This frame is one of a small satellite's two wide sides, with two rails that slide in the dispenser: 8.5 mm square, 366 long, 226.3 over both, the outermost edge of each rounded 1 mm. With x from the middle, z from the lower end and depth from the rail faces, eight rings bear 4.5 deep at z 26, 118, 167, 252 and 341, with M2.5 screws at x ±6 and ±93 and 2.5 mm dowels at ±13 and ±86; a flush 1 mm cover is screwed at x 0 and ±101; hinges seat 2 deep from x ±15 to ±98, screwed at ±20 and ±93, z 26; 4.9 mm plungers at x 0, z 110 and 260 pull outward with 146 N; 3.9 mm switch plungers cross the rails at z 65; a lens enters at x -50, z 257; switch brackets sit on the rails' inner faces, with M2 screws at x ±107.2, z 53.5 and 76.5; a top plate rests at z 352, with M2 screws at x ±33 and ±84, 2.75 deep; M3 hanging eyes screw into the middle of the rails' upper ends. Launch gives 42 g; four are needed yearly.

The rails have to be true to each other, so rails and web are milled from one piece of 6061-T6, with the rails' sliding faces cut from the outer side in one set-up. Hard anodising protects the sliding faces.

The web is 3.5 mm thick and lies 1 mm below the rail faces, which leaves the cover flush. Windows lighten it, with 8 mm bars left between them where the rings bear; the bar at z 252 is interrupted for the lens. The middle bar is 10 mm wide. The 8 mm opening for a plunger would leave 1 mm on either side, so the window corners beside it are filled out to a 20 mm radius.

On the -x half the dowels get a 2.52 mm hole and a slot; on the +x half they get 2.8 mm holes, filled with epoxy after squaring. Two identical frames face to face then locate every ring exactly once.

The part in FreeCAD (millimetres):

```python
"""Side frame. Lies flat: y runs along the rails, whose outer faces are z = 0."""

import math

import FreeCAD as App
import Part
from FreeCAD import Vector

WIDTH = 226.3
HEIGHT = 366
RAIL, RAIL_ROUND = 8.5, 1  # CubeSat Design Specification rail
RAIL_X = WIDTH / 2 - RAIL
RAIL_MID = WIDTH / 2 - RAIL / 2
COVER, WEB = 1, 3.5
WEB_FROM = 15.5
WEB_CORNER = 3.2
WINDOW_X, WINDOW_Z, WINDOW_ROUND = (5, 98), (31, 336), 5.5
CROSSBAR, LUG_GAP = 8, (17, 83)
LEVELS = (26, 118, 167, 252, 341)  # middles of the stack rings
RING_SCREW_X, RING_DOWEL_X = (6, 93), (13, 86)
DOWEL_SLIP = 2.52
DOWEL_SLOT, DOWEL_LOOSE = 3.4, 2.8  # one frame locates a ring, by a hole and a slot; the other's wide holes are filled with epoxy once the rails are squared
EYE_TAP = 7.5
GAP = 0.1
CLEAR = {2: 2.2, 2.5: 2.7, 3: 3.2}  # ISO 273, fine
PITCH = {2: 0.4, 2.5: 0.45, 3: 0.5}
SINK_D = 5.6
COVER_SCREW_X, COVER_SCREW_Z = 101, (26, 117, 173, 195, 251, 341)
TIE_Z = (110, 260)
TIE_OPENING = 8
TIE_GUIDE = (5, 2.5)
TIE_GUSSET = 20
MIDDLE_SCREW_Z = (287, 311, 335, 344)
LINE_D, MIDDLE_VENT_Z = 2.5, 267
TOP_Z = 352
TOP_TAP = 5.8
TOP_SCREW_X = (33, 84)
HINGE_LONG = 82
HINGE_X = 56.5
HINGE_SCREW = 36.5
HINGE_SEAT = 2  # below the rails' faces
BUTTON_PROUD, BUTTON_AT = 1.9, 107.2  # also a plunger's stroke: the switch trips after 0.8 of it, which leaves 1.1 for the dispenser's play
BRACKET_SCREW = 11.5
BRACKET_TAP = 4.7
PLUNGER_Z = 65
PLUNGER_HOLE = 4
PLUNGER_SEAT = 5.6
PLUNGER_COLLAR = 2
SIDES = (-1, 1)
UP, DOWN, ALONG = Vector(0, 0, 1), Vector(0, 0, -1), Vector(0, 1, 0)


def drill(d, depth, at, normal=UP):
    """A hole down from a point on a face with the given normal."""
    return Part.makeCylinder(d / 2, depth, Vector(*at), normal * -1)


def tap(d, depth, at, normal):
    """A blind thread, with its core hole two pitches deeper."""
    return [drill(d, depth, at, normal), drill(d - PITCH[d], depth + 2 * PITCH[d], at, normal)]


def span(x, y, top, depth):
    """A block between two x and two y, down from its top."""
    return Part.makeBox(abs(x[1] - x[0]), abs(y[1] - y[0]), depth, Vector(min(x), min(y), top - depth))


def rounded_span(x, y, top, depth, radius_at):
    """A block whose upright edges are rounded, each by the radius for its corner."""
    corners = [Vector(min(x), min(y), top), Vector(max(x), min(y), top),
               Vector(max(x), max(y), top), Vector(min(x), max(y), top)]
    arcs = []
    for i, corner in enumerate(corners):
        radius = radius_at(corner)
        back = (corners[i - 1] - corner).normalize()
        ahead = (corners[(i + 1) % 4] - corner).normalize()
        middle = corner + (back + ahead) * (radius * (1 - math.sqrt(0.5)))
        arcs.append((corner + back * radius, middle, corner + ahead * radius))
    edges = []
    for i, arc in enumerate(arcs):
        edges.append(Part.LineSegment(arcs[i - 1][2], arc[0]).toShape())
        edges.append(Part.Arc(*arc).toShape())
    return Part.Face(Part.Wire(edges)).extrude(Vector(0, 0, -depth))


def slot(x, y, top, depth):
    """A dowel slot, long in x."""
    r, half = DOWEL_SLIP / 2, (DOWEL_SLOT - DOWEL_SLIP) / 2
    a, b = Vector(x - half, y - r, top), Vector(x + half, y - r, top)
    c, d = Vector(x + half, y + r, top), Vector(x - half, y + r, top)
    edges = [
        Part.LineSegment(a, b).toShape(),
        Part.Arc(b, Vector(x + half + r, y, top), c).toShape(),
        Part.LineSegment(c, d).toShape(),
        Part.Arc(d, Vector(x - half - r, y, top), a).toShape(),
    ]
    return Part.Face(Part.Wire(edges)).extrude(Vector(0, 0, -depth))


COVER_SCREWS = [(i * COVER_SCREW_X, z) for i in SIDES for z in COVER_SCREW_Z] + [(0, z) for z in MIDDLE_SCREW_Z]
TIE_SCREWS, TIE_SEAT = [(0, z) for z in TIE_Z], COVER + WEB - TIE_GUIDE[1]
DOWEL_HOLES, DOWEL_SLOTS = ([(-x, z) for z in LEVELS] for x in RING_DOWEL_X)
LOOSE_DOWELS = [(x, z) for x in RING_DOWEL_X for z in LEVELS]
FRAME_TOP_SCREWS = [(i * x, TOP_Z, -COVER - WEB / 2) for i in SIDES for x in TOP_SCREW_X]
FRAME_HINGE_SCREWS = [(i * HINGE_X + j * HINGE_SCREW, LEVELS[0]) for i in SIDES for j in SIDES]
FRAME_BRACKET_SCREWS = [(i * BUTTON_AT, PLUNGER_Z + j * BRACKET_SCREW) for i in SIDES for j in SIDES]
FRAME_PLUNGERS = [(i * RAIL_MID, PLUNGER_Z) for i in SIDES]
SEAT_X = (HINGE_X - HINGE_LONG / 2 - 0.5, HINGE_X + HINGE_LONG / 2 + 0.5)


def ring_screws(side, levels):
    """The lowest ring shares its outer screw with the hinge."""
    return [(side * x, z) for z in levels for x in RING_SCREW_X if z != LEVELS[0] or x == RING_SCREW_X[0]]


def window_round(corner):
    """Window corners beside a tie screw leave a gusset."""
    near_tie = any(math.hypot(corner.x - x, corner.y - z) < CROSSBAR for x, z in TIE_SCREWS)
    return TIE_GUSSET if near_tie else WINDOW_ROUND


bars = [WINDOW_Z[0] - CROSSBAR / 2, *LEVELS[1:4], WINDOW_Z[1] + CROSSBAR / 2]
web = span((-WIDTH / 2 + 1, WIDTH / 2 - 1), (0, HEIGHT), -COVER, WEB)
openings = []
for side in SIDES:
    for low, high in zip(bars, bars[1:]):
        openings.append(rounded_span([side * x for x in WINDOW_X], (low + CROSSBAR / 2, high - CROSSBAR / 2),
                                     -COVER, WEB, window_round))
for ends in ((-RAIL, WEB_FROM), (TOP_Z, HEIGHT + RAIL)):
    openings.append(rounded_span((-RAIL_X, RAIL_X), ends, -COVER, WEB, lambda corner: WEB_CORNER))
for side in SIDES:
    openings.append(span([side * x for x in LUG_GAP], (LEVELS[3] - CROSSBAR, LEVELS[3] + CROSSBAR), -COVER, WEB))  # clears the camera
for x, z in DOWEL_SLOTS:
    openings.append(slot(x, z, -COVER, WEB))
for opening in openings:
    web = web.cut(opening)

rails = []
for side in SIDES:
    rail = span((side * RAIL_X, side * WIDTH / 2), (0, HEIGHT), 0, RAIL)
    outer = [e for e in rail.Edges
             if abs(e.CenterOfMass.x - side * WIDTH / 2) < GAP and abs(e.CenterOfMass.z) < GAP]
    rails.append(rail.makeFillet(RAIL_ROUND, outer))
frame = web.multiFuse(rails).removeSplitter()

for side in SIDES:
    frame = frame.cut(span([side * x for x in SEAT_X], (0, WINDOW_Z[0] + 2 * WINDOW_ROUND), 0, HINGE_SEAT))

holes = []
for side in SIDES:
    for x, z in ring_screws(side, LEVELS):
        holes.append(drill(CLEAR[2.5], RAIL, (x, z, -COVER)))
        holes.append(Part.makeCone(0, SINK_D / 2, SINK_D / 2, Vector(x, z, -COVER - SINK_D / 2)))
for d, places in ((2.5, COVER_SCREWS), (TIE_GUIDE[0], TIE_SCREWS), (DOWEL_SLIP, DOWEL_HOLES), (DOWEL_LOOSE, LOOSE_DOWELS), (CLEAR[2.5], FRAME_HINGE_SCREWS),
                  (LINE_D, [(0, MIDDLE_VENT_Z)]), (PLUNGER_HOLE, FRAME_PLUNGERS)):
    for x, z in places:
        holes.append(drill(d, RAIL, (x, z, 0)))
for x, z in TIE_SCREWS:
    holes.append(drill(TIE_OPENING, TIE_SEAT, (x, z, 0)))
for at in FRAME_TOP_SCREWS:
    holes += tap(2, TOP_TAP, at, ALONG)
for x, z in FRAME_PLUNGERS:
    holes.append(drill(PLUNGER_SEAT, BUTTON_PROUD + PLUNGER_COLLAR, (x, z, -RAIL), DOWN))
for x, z in FRAME_BRACKET_SCREWS:
    holes += tap(2, BRACKET_TAP, (x, z, -RAIL), DOWN)
for side in SIDES:
    holes += tap(3, EYE_TAP, (side * RAIL_MID, HEIGHT, -RAIL / 2), ALONG)
for hole in holes:
    frame = frame.cut(hole)

result = frame.removeSplitter()
Part.show(result)
```
